Four links push a robot's lift frame up from the levers below, so 8,000 are made a year. The two pins of a link are 95 mm apart. They carry 16 mm flanged bronze bushes, 22 mm outside, with a 13 mm body and a flange 28 mm wide and 3 mm thick. The lever's face and the frame's face are 19.9 mm apart, and each bush's flange runs against the face that its pin stands on, with 0.6 mm of play. The link tilts by about 4° during a lift. It is pressed with up to 4.1 kN, and pulled with about 0.9 kN when the robot brakes hard.

The bushes decide the size here, not the strength. The gap of 19.9 mm, less a flange and its play on either side, leaves 12.7 mm, which is a stock plate thickness and suits the bush's 13 mm body.

I laser cut S355 and then bore both eyes to 22 mm at 95 mm centres, as a cut edge is too rough for a press fit. A link's two bushes enter from opposite faces, so both bores have a 0.5 mm chamfer on both faces to lead them in. With only one face chamfered, one of the bushes would meet a sharp edge, which can shave its bronze and loosen the fit.

The eyes have an 18 mm radius. That leaves 7 mm of steel round each bush and backs the whole flange. Between them the waist is 20 mm wide, blended in at 15 mm radius; 4.1 kN gives only 16 MPa there. The link is the same end for end, and either face may point outward.

The part in build123d (millimetres):

```python
"""Lift link."""

from build123d import *

ON_BASE = (Align.CENTER, Align.CENTER, Align.MIN)
LEAD_IN = 0.5
LINK_L = 95
LINK_T = 12.7
LINK_EYE_R = 18
LINK_WAIST = 20
LINK_BORE = 22


def bore(places, diameter, start, end):
    """Cuts plain holes along z in the part being built."""
    with Locations(*[(x, y, start) for x, y in places]):
        Cylinder(diameter / 2, end - start, align=ON_BASE, mode=Mode.SUBTRACT)


def rims(part, diameter, *heights):
    """The round edges of that diameter at those heights."""
    return [e for e in part.edges().filter_by(GeomType.CIRCLE) if abs(2 * e.radius - diameter) < 0.01 and any(abs(e.arc_center.Z - z) < 0.01 for z in heights)]


def link_outline(length, eye, waist):
    with BuildSketch() as outline:
        Rectangle(length, waist, align=(Align.MIN, Align.CENTER))
        with Locations((0, 0), (length, 0)):
            Circle(eye)
        fillet([v for v in outline.vertices() if abs(abs(v.Y) - waist / 2) < 0.01], 15)
    return outline.sketch


length = LINK_L
eye = LINK_EYE_R
waist = LINK_WAIST
hole = LINK_BORE

with BuildPart() as bar:
    extrude(link_outline(length, eye, waist), LINK_T / 2, both=True)
    bore([(0, 0), (length, 0)], hole, -LINK_T / 2, LINK_T / 2)
    chamfer(rims(bar, hole, -LINK_T / 2, LINK_T / 2), LEAD_IN)  # the two bushes enter from opposite faces

result = bar.part
```
